- Each stator slot of a small three-phase motor opens to the bore through a 2.2 mm gap. Close it, so that no 0.67 mm wire can drop out onto the rotor or touch the core beside the gap.
- All radii are from the motor axis. The slot's flat foot is at 32.4 mm and the rotor's surface at 30.75 mm.
- An insulating liner covers the slot's sides and ends at the foot. Between its faces the slot is 4.04 mm wide there, and widens outward by 7.5° a side.
- The core is 112 mm long. The liner stands out 3 mm at each end, where the coil heads begin.
- The piece is pushed in along the slot together with the coils, then varnished in place.
- We need 72,000 a year, 24 for each motor.
- Up to 327 V peak between wire and core; coil temperature still to be measured.

- **A U, not a flat strip:** a flat strip would leave a seam at each edge, where a wire could reach the core past the end of the liner. Legs 3 mm high lap the liner's faces and cover both seams. They also stiffen thin film while it is pushed along the slot.
- **Base:** 4.04 mm wide across the 2.2 mm gap. Between its rounded folds it rests on about 0.6 mm of tooth tip at each side. It lies 1.65 mm from the rotor.
- **Film:** 0.2 mm polyester, cut as a strip and folded along two lines, with 0.4 mm outside radii. At 327 V it sees 1.6 kV/mm, well within what the film withstands.
- **Length:** 118 mm, flush with the liner's ends, so the gap stays covered until the wires turn away from the core.
- **Open point:** polyester film is usually good for about 130 °C, to be compared with the measured coil temperature.

CAD program (FreeCAD, mm):

```python
"""Slot wedge. A U of film that shuts the slot's mouth and laps the liner's legs."""

from math import cos, pi, sin, tan

import FreeCAD as App
import Part
from FreeCAD import Vector

CORE_LENGTH = 112
SLOTS = 24
SLOT_FOOT = 32.4
SLOT_TOP = 41.2
SLOT_ROUND = 3.4
LINER = 0.25
CUFF = 3
WEDGE = 0.2
WEDGE_LAP = 3


def slot_half_width(inset, at):
    """Half the width of a stator slot along +X, or of what lies so far within it, between teeth of even width."""
    lean, radius = pi / SLOTS, SLOT_ROUND - inset
    x, y = SLOT_TOP - radius * sin(lean), radius * cos(lean)
    return y - (x - at) * tan(lean)


def wedge_body(inset):
    """The liner's inside with the wedge's folds at its foot, or what lies so far within it, up to the wedge's lap."""
    start, end = SLOT_FOOT + inset, SLOT_FOOT + WEDGE_LAP
    foot = slot_half_width(LINER + inset, start)
    top = slot_half_width(LINER + inset, end)
    outline = Part.makePolygon([
        Vector(start, -foot, -CUFF),
        Vector(end, -top, -CUFF),
        Vector(end, top, -CUFF),
        Vector(start, foot, -CUFF),
        Vector(start, -foot, -CUFF),
    ])
    body = Part.Face(outline).extrude(Vector(0, 0, CORE_LENGTH + 2 * CUFF))
    folds = [e for e in body.Edges
             if abs(e.CenterOfMass.x - start) < 1e-6 and e.Length > CORE_LENGTH]
    return body.makeFillet(2 * WEDGE - inset, folds)


wedge = wedge_body(0).cut(wedge_body(WEDGE))

result = wedge
Part.show(result)
```
